This cross-piece runs through the chassis of a tracked robot and carries a sprung wheel arm at each end. All positions are from the robot's mid-plane.

- Chassis walls: 3 mm steel, outer faces at ±125 mm, with 25.2 mm holes.
- Each arm swings on a hardened ring, 20 mm bore, 25 mm outside, from 134.75 to 161.25 mm. The ring must be held endwise and be renewable.
- A 3 mm thrust washer, 21 mm bore and 37 mm outside, lies against the ring's inner end.
- A battery tray rests on top, with 6.6 mm holes at ±60 mm.

A wheel driven over a sill bends each end with up to 60 N m. Grit and water get there. We need 250 a year.

The bar must weld into the walls and give each ring a precise seat. I take 25 mm bright S355 bar, which welds readily and passes the wall holes as drawn, so only the ends are turned.

Each stub is 20.01 mm across, for a tight ring, and 29.5 mm long, which holds washer and ring. The shoulder at 131.75 mm locates both. Overall length is 322.5 mm. The stub is the weakest section: 60 N m over 787 mm³ gives 76 MPa, which leaves room for the notch at the shoulder.

An M6 thread, 16 mm deep in each end, takes a screw and washer that keep the ring on and let it be changed. Two M6 threads at ±60 mm hold the tray. They go right through, so the welder can't put the bar in upside down.

The model, in CadQuery:

```python
"""Pivot bar. Crosses the tub, carries the battery tray, and has a stub for a swing arm's journal ring at each end.

It is drawn along z, with z = 0 in the robot's mid-plane; y points up, to the tray.
"""

import cadquery as cq

SIDES = (1, -1)  # left, right
COARSE = {3: 0.5, 4: 0.7, 5: 0.8, 6: 1, 8: 1.25, 10: 1.5, 12: 1.75}  # ISO 261 pitches
LEAD = 0.5
K5 = 0.01
ARM_X = 135
ARM_T = 26
PIVOT_D = 25
JOURNAL = (20, 25, 26.5)
THRUST_WASHER = (21, 37, 3)
END_PLAY = (JOURNAL[2] - ARM_T) / 2
TRAY_SCREWS = [(0, s * 60) for s in SIDES]
SCREW_D = 6
TAP_DEPTH = 16

PIVOT_SHOULDER, PIVOT_END, PIVOT_STUB = ARM_X - END_PLAY - THRUST_WASHER[2], ARM_X + ARM_T + END_PLAY, JOURNAL[0] + K5
PIVOT_PROFILE = [(PIVOT_D, PIVOT_SHOULDER), (PIVOT_STUB, PIVOT_SHOULDER), (PIVOT_STUB, PIVOT_END - LEAD), (PIVOT_STUB - 2 * LEAD, PIVOT_END)]

half = [*PIVOT_PROFILE, (0, PIVOT_END)]
profile = half + [(d, -z) for d, z in reversed(half)]
bar = (
    cq.Workplane("XZ")
    .polyline([(d / 2, z) for d, z in profile])
    .close()
    .revolve(360, (0, 0), (0, 1))
)

# A blind thread has three pitches of core hole under it
core_d = SCREW_D - COARSE[SCREW_D]
core_depth = TAP_DEPTH + 3 * COARSE[SCREW_D]
for end in (">Z", "<Z"):
    bar = bar.faces(end).workplane().cboreHole(core_d, SCREW_D, TAP_DEPTH, core_depth)

cross = cq.Workplane("XZ").pushPoints(TRAY_SCREWS).circle(SCREW_D / 2).extrude(PIVOT_D / 2, both=True)

result = bar.cut(cross)
```
